- Cross member in the trunk of a large animated figure. It holds a curved rib, over which the soft back is glued, to the spine.
- Datum: top face of the spine, on the figure's middle plane. The spine is a steel box 40 mm wide, with 2 mm walls and corners rounded to 4 mm, that runs fore and aft.
- The rib is a 16 mm tube in an upright plane across the figure. Its centreline lies 593 mm from the middle on each side at the level of the datum, and 589 mm at 20 mm above it.
- The member may pass just ahead of the rib.
- Load: someone leans on one flank of the back with 300 N, straight down at the rib. Assume that no other rib helps.
- It moves with the body, slowly. Mass counts, as the body is driven.
- Both joints are permanent.
- Yearly need: 20.

This is a cantilever to each side of the spine. The rib's line is 591 mm out and the spine's side 20 mm, which leaves 571 mm of lever: 300 N × 0.571 m = 171 N·m. A 20 × 20 × 1.5 mm box has a section modulus of about 0.61 cm³, so the stress is about 280 MPa. Mild steel S235 would yield, while S355 holds and keeps the section light.

The bar is one piece across the spine, 1182 mm long, so its full section takes the bending at the spine's side, where two halves would hang on butt welds. With one flank loaded, nothing balances that bending from the other side: 300 N × 0.591 m = 177 N·m goes into the spine through the weld under the bar. The flats that meet there measure 32 × 16 mm. Welded all round with a 1.5 mm throat, they give a section modulus of about 1.3 cm³ and a stress of about 140 MPa, which holds. Welds along the bar's two sides alone would see about 350 MPa, so the short ones across it, at the spine's edges, must not be left out. Its flat underside sits on the spine for welding, and its flat rear side touches the rib's tube near each end. The ends stop at the middle of that tube, so nothing sticks out into the foam.

Sawing square to length is all the shaping it needs. It is painted with the frame.

CAD program (CadQuery, mm):

```python
"""Middle bar. It runs along z from its right end, with x aft and y up: the spine's top face is at y = -10, the figure's middle plane at z = 591."""

import math
import cadquery as cq

AXIS_Z = 1100                             # a height over the floor, from which the bar's is reckoned
RIM_Z = 1120
TRUNK_ROOM = [(-940, 370, 1412, 702, 2.15), (-750, 425, 1465, 650, 2.3), (-600, 475, 1501, 620, 2.4), (-300, 583, 1544, 582, 2.6), (-30, 623, 1557, 572, 2.7),
              (270, 595, 1547, 611, 2.6), (560, 533, 1508, 686, 2.4), (790, 478, 1463, 748, 2.3), (1060, 386, 1404, 817), (1200, 304, 1376, 848), (1290, 252, 1360, 866)]
LIGHT = (20, 20, 1.5, 2)
BAR_Z = AXIS_Z + 135
RIBS = TRUNK_ROOM[2:9]
RIB_D = 16


def oval(angle, wide, above, below, n):
    """A point of a section: across, up."""
    c, s = math.cos(math.radians(angle)), math.sin(math.radians(angle))
    full = (abs(c) ** n + abs(s) ** n) ** (-1 / n)
    return full * wide * c, full * (above if s > 0 else below) * s


def room_ring(station, middle, inset=0):
    """Sixteen points round a station of a room."""
    y, wide, top, low, full = (*station, 2.2)[:5]
    return [(round(a, 1), y, round(middle + b, 1)) for j in range(16) for a, b in [oval(j * 22.5, wide - inset, top - middle - inset, middle - low - inset, full if j > 8 else 2.2)]]


def hoop_path(station, drop):
    """A rib lies against the foam's inner face, open below so that it goes over what it surrounds."""
    ring = room_ring(station, RIM_Z, RIB_D / 2 - 1)
    return [(ring[j][0], 0, ring[j][2] - RIM_Z) for j in range(-drop, 9 + drop)]


def span(station, height):
    """A cross bar reaches the middle of its rib or hoop on each side."""
    z = height - RIM_Z
    path = hoop_path(station, 0)
    a, b = next((a, b) for a, b in zip(path, path[1:]) if b[2] >= z)
    return 2 * round(a[0] + (b[0] - a[0]) * (z - a[2]) / (b[2] - a[2]))


def bar_long(k):
    return span(RIBS[k], BAR_Z)


section = LIGHT
long = bar_long(2)

wide, high, wall, corner = section
bore = (
    cq.Workplane("XY")
    .rect(wide - 2 * wall, high - 2 * wall)
    .extrude(long)
    .edges("|Z")
    .fillet(corner - wall)
)
tube = (
    cq.Workplane("XY")
    .rect(wide, high)
    .extrude(long)
    .edges("|Z")
    .fillet(corner)
    .cut(bore)
)

result = tube
```
